One hand-held pin locks either axis of a welding positioner at zero, to within 0.05°, and 60 a year are needed. It passes a 12 mm hardened bush with a 15 mm chamfered mouth; measured from that mouth, the matching 12 mm slot runs from 36 to 46 mm deep on one axis and from 23 to 59 mm on the other, at levers of 114 and 97 mm. The bush guides the pin to a depth of 34 mm on the first and 19 mm on the second. Its other end goes into an 8 mm reamed cross-hole in a 14 mm round handle, and between uses it sits in a dusty cell.

Play is what counts here. A shank ground to 11.97 mm leaves 0.03 mm in bush and slot, which allows about ±0.03 mm in all: about ±0.02° at the 97 mm lever.

The shank is 55 mm long. That carries it right through the shallow slot, which ends at 46 mm, and keeps it inside the deep one, which ends at 59 mm. A 1.5 mm chamfer finds the slot. The 16 mm head stops on the bush, whose mouth is 15 mm wide.

Behind the head, a stem of 8.03 mm presses into the handle and ends 1.5 mm short of its far side. The pin is turned from 420 stainless, hardened to 52 HRC so that the bush does not score it, and ground on shank and stem. It needs no coating, which would alter the fit.

CAD program (build123d, mm):

```python
"""Zero pin."""

from math import hypot
from build123d import *

LEAD_IN = 0.5                   # chamfer on the head's rim and the stem's end
STEM_PRESS = 0.03
PIN_D, PIN_PLAY, PIN_L = 12, 0.03, 55
PIN_HEAD_D, PIN_HEAD_L, PIN_STEM_D = 16, 8, 8
HANDLE_D = 14


def chamfered(corners):
    """A closed section from corners (r, z) or (r, z, chamfer)."""
    points = []
    for k, (r, z, *size) in enumerate(corners):
        if not size:
            points.append((r, z))
            continue
        for other in (corners[k - 1], corners[(k + 1) % len(corners)]):
            run = hypot(other[0] - r, other[1] - z)
            points.append((r + (other[0] - r) * size[0] / run, z + (other[1] - z) * size[0] / run))
    return points


def half_section(corners):
    """The section of a round piece, ready to revolve about z."""
    with BuildSketch(Plane.XZ) as sketch:
        Polygon(*chamfered(corners), align=None)
    return sketch.sketch


PIN_SECTION = [(0, -PIN_L), ((PIN_D - PIN_PLAY) / 2, -PIN_L, 1.5), ((PIN_D - PIN_PLAY) / 2, 0), (PIN_HEAD_D / 2, 0), (PIN_HEAD_D / 2, PIN_HEAD_L, LEAD_IN),
               ((PIN_STEM_D + STEM_PRESS) / 2, PIN_HEAD_L), ((PIN_STEM_D + STEM_PRESS) / 2, PIN_HEAD_L + HANDLE_D - 1.5, LEAD_IN), (0, PIN_HEAD_L + HANDLE_D - 1.5)]

with BuildPart() as pin:
    revolve(half_section(PIN_SECTION), Axis.Z)

result = pin.part
```
